This piece carries a servo motor beside a ball screw and lets the belt between them be tightened. Datum: the screw axis, y toward the motor, z up; the front is the motor's side.
- Drive block, in front: a 26 mm square snout with 3.5 mm corner radii passes through to the rear. M4 threads at y ±19, z 9 and −21.5.
- Motor, in front at y 81: pilot 50 h7 × 3, 4.5 mm holes on a 70 mm circle on the diagonals, 0.95 kg. Its pulley, 32 mm across, should come out with it.
- Adjustment: at least 1 mm each way in y.
- Belt cover, from behind: inside 133.5 × 57 mm, centred at y 42.75, z 0. M3 screws from the front at (−15, 21), (15, 21), (40, 21) and (40, −21).

The belt pulls with 100 N at rest and 133 N at peak, 28 mm behind the front face. 1,000 a year.

Screw and motor must stay parallel while their distance changes. So the whole plate slides on the drive block's snout and takes the motor with it. The motor needs no slots of its own and sits in a true H7 seat.

The plate is milled from 6061-T6 flat bar; window, slots and seat are cut in one set-up. The window is 28.4 × 26.1 mm: 1.2 mm each way along the belt, but only 0.1 mm of play in height. The four slots match that travel.

At 8 mm thick it gives the motor's M4 screws a full thread without nuts. The pilot's seat is 3.5 mm deep, 0.5 mm more than the pilot, so the flange seats first. Behind it a 36 mm hole passes the 32 mm pulley. The outline, 133 × 56.5 mm, leaves 0.25 mm all round at the rim of the cover, whose screw heads are sunk 3.2 mm in the front.

CAD program (FreeCAD, mm):

```python
"""Motor plate."""

import math
import FreeCAD as App
import Part
from FreeCAD import Vector

MOTOR_Y = 81
CLEARANCE = {2: 2.4, 3: 3.4, 4: 4.5}
LEAD_IN = 0.4
BODY_W = 51
SNOUT_AF, SNOUT_R = 26, 3.5  # holds the bearing pair and guides the motor plate
BOX_H = 60
BOX_WALL = 1.5
BOX_Y0, BOX_Y1 = -BODY_W / 2, MOTOR_Y + BOX_H / 2
BOX_SCREWS = [(-15, 21), (15, 21), (40, 21), (40, -21)]  # (y, z) from the screw's axis
PLATE_T, PLATE_PLAY, PLATE_R = 8, 0.25, 1
PLATE_SCREWS = [(y, z) for y in (-19, 19) for z in (9, -21.5)]  # (y, z) from the screw's axis
BOX_BORE_D, BOX_BORE_DEPTH = 6.5, 3.2
TAKE_UP, SNOUT_PLAY = 1.2, 0.1  # the plate slides this far each way on the snout, with the motor, to tighten the belt
PILOT_SUNK, PULLEY_WAY_D = 3.5, 36
MOTOR_PILOT_D = 50
MOTOR_PCD = 70
MOTOR_HOLES = MOTOR_PCD / math.sqrt(2)
FORE = Vector(1, 0, 0)


def corners(a, b):
    return [(-a / 2, -b / 2), (a / 2, -b / 2), (a / 2, b / 2), (-a / 2, b / 2)]


def rounded(y, a, b, radius):
    """A block as thick as the plate, a by b about (y, 0), with rounded corners."""
    block = Part.makeBox(PLATE_T, a, b, Vector(-PLATE_T, y - a / 2, -b / 2))
    return block.makeFillet(radius, [e for e in block.Edges if e.BoundBox.XLength > PLATE_T / 2])


def slot(y, z, length, width):
    """A slot along y through the plate, its length between the end centres."""
    x, h, r = -PLATE_T, length / 2, width / 2
    a, b = Vector(x, y - h, z - r), Vector(x, y + h, z - r)
    c, d = Vector(x, y + h, z + r), Vector(x, y - h, z + r)
    outline = Part.Wire([
        Part.LineSegment(a, b).toShape(),
        Part.Arc(b, Vector(x, y + h + r, z), c).toShape(),
        Part.LineSegment(c, d).toShape(),
        Part.Arc(d, Vector(x, y - h - r, z), a).toShape(),
    ])
    return Part.Face(outline).extrude(FORE * PLATE_T)


def drill(y, z, diameter, depth=PLATE_T):
    """A round hole sunk from the plate's fore face."""
    return Part.makeCylinder(diameter / 2, depth, Vector(-depth, y, z), FORE)


MOTOR_SCREWS = [(MOTOR_Y + y, z) for y, z in corners(MOTOR_HOLES, MOTOR_HOLES)]
PLATE_INSET = BOX_WALL + PLATE_PLAY

plate = rounded((BOX_Y0 + BOX_Y1) / 2, BOX_Y1 - BOX_Y0 - 2 * PLATE_INSET, BOX_H - 2 * PLATE_INSET, PLATE_R)
plate = plate.cut(rounded(0, SNOUT_AF + 2 * TAKE_UP, SNOUT_AF + SNOUT_PLAY, SNOUT_R))
for y, z in PLATE_SCREWS:
    plate = plate.cut(slot(y, z, 2 * TAKE_UP, CLEARANCE[4]))
for y, z in MOTOR_SCREWS:  # M4
    plate = plate.cut(drill(y, z, 4))

# H7 seat of the motor's 50 h7 pilot
plate = plate.cut(drill(MOTOR_Y, 0, PULLEY_WAY_D))
plate = plate.cut(drill(MOTOR_Y, 0, MOTOR_PILOT_D, PILOT_SUNK))
plate = plate.cut(Part.makeCone(MOTOR_PILOT_D / 2, MOTOR_PILOT_D / 2 + LEAD_IN, LEAD_IN, Vector(-LEAD_IN, MOTOR_Y, 0), FORE))

for y, z in BOX_SCREWS:
    plate = plate.cut(drill(y, z, CLEARANCE[3]))
    plate = plate.cut(drill(y, z, BOX_BORE_D, BOX_BORE_DEPTH))

result = plate.removeSplitter()
Part.show(result)
```
